The housing over a laser head's lifting unit needs a rear wall. Lengths are behind the front of the beam it rides on, heights from the floor, widths from the housing's middle.

- Two side walls, 246 mm apart inside, are cut to this part's profile.
- Below, it starts behind a plate that ends at 216 and is 1035 high. Two leads of 3 mm pass between the plate's top and the wall. The lid needs it to stop at 1312.
- Inside, a cable chain reaches back to 289. Two screws hold its end at 1232.5 high, 15 to each side, with heads of 9.5 mm facing the rear; a driver must reach them.
- Outside, another chain runs between 505 and 595, and its leads enter on the slant, as a band 100 x 22 in the wall's plane, centred 40 to the left and 1196 high.
- That chain's bracket joins the rear face at 1217, from 20 right of the middle to the left wall. It pulls with 60 N at 550.
- 150 a year.

The wall has to start close behind the plate, yet end far enough back to give the leads room to turn up into the inner chain. So it is one 2 mm DC01 sheet with two bends: upright at 218 from 1040 to 1077, sloping back to 498 at 1167, then upright to 1312. The rear face passes 7 mm in front of the outer chain. Laser and brake suit 150 a year, and the sheet is welded between the side walls.

The leads enter through a window of 112 x 32 with 6 mm corners, which leaves 108 x 28 inside a rubber edging. Its top is at 1212, so the edging also clears the bracket at 1217. Two 14 mm holes let a driver and the 9.5 mm screw heads through.

The bracket brings 60 x 52 = 3120 N mm into the sheet. Just below it, the window leaves only 31 mm of sheet, which alone would see 3120 / (31 x 2^2 / 6) = 151 MPa, too much for DC01. But the sheet above the window is welded to both side walls, and carries the moment there by twisting. It is 100 mm high, less 14 at a driver's hole. Even if one wall took it all, that is 3 x 3120 / (86 x 2^2) = 27 MPa in shear, so the sheet needs no doubler.

The model, in build123d:

```python
"""Housing back."""

import math
from build123d import *

SHEET = 2
CHAIN_TAB = 35
CHAIN_HOLES = 30
TOP_PLATE_Y = 123
TOP_PLATE_Z = (1015, 1035)
HOUSING_X = (-275, 498)
HOUSING_Z = (800, 1316)
HOUSING_NECK = (218, 1077)
HOUSING_CHIN = 1167
HOUSING_PORT, HOUSING_PORT_AT = (112, 32, 6), (40, 1196)
Z_CHAIN_ENDS = (1175, 1250)
UP = (0, 0, 1)
REAR = (1, 0, 0)
TO_LEFT = (0, 1, 0)


def span(pair):
    return abs(pair[1] - pair[0])


def about(middle, size):
    return (middle - size / 2, middle + size / 2)


def both(half):
    return (-half, half)


def facing(point, way, x_dir=None):
    """A place whose z points the given way."""
    return Location(Plane(origin=point, z_dir=way, x_dir=x_dir or (UP if way[0] else REAR)))


def prism(face, axis, ends, mode=Mode.ADD):
    """Extrudes a face drawn in (y, z), (x, z) or (x, y) along the third axis."""
    plane = {"x": Plane.YZ.offset(min(ends)), "y": Plane.XZ.offset(-max(ends)), "z": Plane.XY.offset(min(ends))}[axis]
    extrude(plane * face, amount=span(ends), dir=plane.z_dir, mode=mode)


def outline(corners):
    """A face through corners (u, v) or (u, v, radius)."""
    with BuildSketch() as sketch:
        Polygon(*[corner[:2] for corner in corners], align=None)
        for u, v, *radius in corners:
            if radius and radius[0]:
                fillet(sketch.vertices().sort_by_distance((u, v, 0))[0], radius[0])
    return sketch.sketch


def circle(centre, d):
    with BuildSketch() as sketch:
        with Locations(centre):
            Circle(d / 2)
    return sketch.sketch


def bent(path, t=SHEET, r=None):
    """The right-hand face of a sheet along a path, with the radius of each bend."""
    r, corners = r or t, [path[0]]
    for a, b, c in zip(path, path[1:], path[2:]):
        to_left = (b[0] - a[0]) * (c[1] - b[1]) > (b[1] - a[1]) * (c[0] - b[0])
        corners.append(b if len(b) == 3 else (*b, r + t if to_left else r))
    return corners + [path[-1]]


def beside(path, distance):
    """The parallel path to the left."""
    ways = [Vector(b[0] - a[0], b[1] - a[1]).normalized() for a, b in zip(path, path[1:])]
    corners = []
    for (u, v, *radius), before, after in zip(path, ways[:1] + ways, ways + ways[-1:]):
        step = (before + after) * (distance / (1 + before.dot(after)))
        radius = [r - math.copysign(distance, before.cross(after).Z) for r in radius]
        corners.append((u - step.Y, v + step.X, *radius))
    return corners


def folded(path, t=SHEET, r=None):
    """The section of a bent sheet that lies to the left of a path."""
    face = bent(path, t, r)
    return outline(face + beside(face, t)[::-1])


HOUSING_PORT_SEAT = facing((HOUSING_X[1], *HOUSING_PORT_AT), REAR, TO_LEFT)
WALL_TOP = HOUSING_Z[1] - 2 * SHEET

with BuildPart() as back:
    (x, z), rear = HOUSING_NECK, HOUSING_X[1]
    prism(folded([(x, TOP_PLATE_Z[1] + 5), (x, z), (rear, HOUSING_CHIN), (rear, WALL_TOP)]), "y", both(TOP_PLATE_Y))
    with BuildSketch(Plane(HOUSING_PORT_SEAT)):
        RectangleRounded(*HOUSING_PORT)  # cables come in here
    extrude(amount=-SHEET, mode=Mode.SUBTRACT)
    for y in about(0, CHAIN_HOLES):  # for the driver to reach the chain's end
        prism(circle((y, Z_CHAIN_ENDS[1] - CHAIN_TAB / 2), 14), "x", (rear - SHEET, rear), Mode.SUBTRACT)

result = back.part
```
